Spot-welding tips wear and are dressed or replaced by the user. This one fits both arms of a hand-held welder.

- It screws into an M8 hole, threaded 14 mm deep, in the square end of a 16 mm round arm.
- Current, about 5,500 A for a second, must pass through a flat seat and not rely on the thread.
- Two tips press together with 900 N through thin steel sheet. When closed, their axes are about 12° out of line, yet they must meet at one central spot.
- It is changed with an ordinary open-ended spanner.
- It gets hot at the point and is cooled only through the arm.
- 8,000 a year go into new tools.

Heat and pressure at the point call for CuCr1Zr, which stays hard when warm and conducts nearly as well as copper. The tip is round, so it is turned from bar, with two flats milled afterwards.

Its end is a full 6 mm radius dome. A flat face would touch on one edge with the axes 12° apart; two domes still meet near their centres. The body is 12 mm across and 13.5 mm long, which leaves metal to dress away.

The shoulder is flat and bears on the arm's end round the hole, over roughly 54 mm². A neck 2 mm long and 6.2 mm in diameter lets the thread run out before the shoulder, so the tip pulls down fully. The stud is 12 mm long, short of the hole's 14 mm of thread, so it can't bottom first. The flats are 10 mm apart and 5 mm long, for a standard spanner.

The model, in CadQuery:

```python
"""Tip."""

import cadquery as cq

TIP_D, TIP_L, TIP_FLATS, TIP_FLAT_L = 12, 13.5, 10, 5
TIP_STUD = 12
TIP_NECK_D = 6.2
TIP_NECK_L = 2

tip = (
    cq.Workplane("XZ")
    .moveTo(0, -TIP_STUD)
    .lineTo(4, -TIP_STUD)  # M8
    .lineTo(4, -TIP_NECK_L)
    .lineTo(TIP_NECK_D / 2, -TIP_NECK_L)
    .lineTo(TIP_NECK_D / 2, 0)
    .lineTo(TIP_D / 2, 0)
    .lineTo(TIP_D / 2, TIP_L - TIP_D / 2)
    .tangentArcPoint((0, TIP_L), relative=False)
    .close()
    .revolve(360, (0, 0, 0), (0, 1, 0))
    .faces("<Z")
    .edges()
    .chamfer(0.8)
)

flats = (
    cq.Workplane("XY")
    .pushPoints([(0, -(TIP_FLATS / 2 + 1)), (0, TIP_FLATS / 2 + 1)])
    .rect(TIP_D, 2)
    .extrude(TIP_FLAT_L)
)

result = tip.cut(flats)
```
